The piece between the shoulder blades that gathers a harness.

- Datum: a point on the spine; x down the back, y to either side.
- Two shoulder pads, 50 mm wide, come down from above and are sewn on. Their ends are centred at about x = 26, y = ±36, and they lean outward by about 26° going up.
- One loop of 20 mm webbing is sewn on along the spine from x = 25 down. It holds a ladder lock, 27 mm wide, which reaches from x = 67 to 101 and whose bar is at x = 70; a strap pulls down from there.
- Load: the whole device hanging on the harness, about 30 N.
- It must lie flat against the back, under a coat, and stand sweat and washing.
- 800 a year.

Three pulls meet here, and 30 N is little for cloth, so the sewing room sets the size. The yoke is one flat piece of 1.5 mm fabric, die-cut, with no seam of its own to press on the spine.

The upper part is 150 mm wide and runs from x = −45 to 0, which gives each leaning pad a long overlap to be sewn along. From there the edges taper to a tail 44 mm wide, from x = 45 to 105. The tail carries the webbing loop and lies under the whole ladder lock, with 8.5 mm to spare on each side, so that the hard lock doesn't rub the back. It runs 4 mm past the lock's lower end: a tail that stopped at x = 95 would leave the last 6 mm of the lock to rub.

All corners are rounded, by 12 to 30 mm, since sharp ones would curl and fray. A raw edge would still fray in the wash, so the fabric is polyester and the die is heated, which melts the edge shut. The shape is symmetrical, so it can't be sewn in the wrong way round.

The part in CadQuery (millimetres):

```python
"""Yoke, built where it is worn: the origin is midway between the hip joints, x to the wearer's left, y to his back, z up.

The brief's datum is at (0, 58, 440), in the middle of the cloth's thickness; its x runs down, and 10 degrees toward the back.
"""

import cadquery as cq

BELT_T = 1.5
YOKE_AT, YOKE_LEAN = (0, 58, 440), 10

edge = [(-45, 75, 14), (0, 75, 20), (45, 22, 30), (105, 22, 12)]  # the tail ends 4 mm past the ladder lock
corners = [(x, -y) for x, y, r in edge] + [(x, y) for x, y, r in edge[::-1]]

yoke = cq.Workplane("XY").polyline(corners).close().extrude(BELT_T / 2, both=True)
for x, y, r in edge:
    yoke = (
        yoke.edges("|Z")
        .filter(lambda e: abs(e.Center().x - x) < 0.1 and abs(abs(e.Center().y) - y) < 0.1)
        .fillet(r)
    )

# between the shoulder blades, x downward
result = (
    yoke.rotate((0, 0, 0), (0, 0, 1), 90)
    .rotate((0, 0, 0), (1, 0, 0), YOKE_LEAN - 90)
    .translate(YOKE_AT)
)
```
